Behind the core plate of an injection mould lies a box 120 mm deep, where the ejector plates travel. Two posts stand in it, under the cavities, so that the core plate does not sag when the press clamps.

- Fills the gap between bottom plate and core plate, 120 mm, to the same height as the side rails.
- Carries up to 80 kN in compression (estimate).
- The bottom plate has a 9 mm hole on the post's axis; an M8 screw comes up through it and stands 9 mm above the plate.
- The ejector plates slide past over 55 mm, through 27 mm holes centred on the post, and must not touch it.
- Runs at up to 90 °C, lightly oiled.
- 40 a year.

Height matters most: a short post carries nothing, and a long one holds the core plate off its rails. So the post is turned from C45 bar and both ends are ground to 120 mm.

The 27 mm holes settle the diameter. At 25 mm there is 1 mm of air all round the post. The smallest bearing face is the lower end, 23 mm across inside its 1 mm chamfer and less the plate's 9 mm hole: 80,000 N / 352 mm² = 227 MPa. C45 yields at about 305 MPa, so it needs no hardening.

The M8 thread is 14 mm deep for a screw that enters 9 mm, so the screw clamps before it bottoms. The upper end is plain and only bears.

The model, in build123d:

```python
"""Support pillar."""

from build123d import *

METRIC = {5: (0.8, 4.2, 5.5, 10), 6: (1, 5, 6.6, 11), 8: (1.25, 6.8, 9, 14), 12: (1.75, 10.2, 13.5, 20), 16: (2, 14, 17.5, 26)}
THREAD = {5: 9, 6: 11, 8: 14, 12: 22}  # blind thread depths
SPACER_H = 120
SUPPORT_D = 25
CENTRE = [(0, 0)]
UP = (0, 0, 1)
STAND = (Align.CENTER, Align.CENTER, Align.MIN)


def at(z, points):
    return [(x, y, z) for x, y in points]


def facing(point, way):
    return Plane(point, z_dir=way).location


def holes(mouths, way, *steps):
    """Stepped holes; each step is a diameter and its depth from the mouth."""
    with Locations(*[facing(mouth, way) for mouth in mouths]):
        for d, depth in steps:
            Cylinder(d / 2, depth, align=STAND, mode=Mode.SUBTRACT)


def drill_depth(m, depths=THREAD):
    return depths[m] + 2 * METRIC[m][0]


def tapped(mouths, way, m, depths=THREAD):
    holes(mouths, way, (m, depths[m]), (METRIC[m][1], drill_depth(m, depths)))


with BuildPart() as pillar:
    Cylinder(SUPPORT_D / 2, SPACER_H, align=STAND)
    chamfer(pillar.edges().filter_by(GeomType.CIRCLE), 1)
    tapped(at(0, CENTRE), UP, 8)

result = pillar.part
```
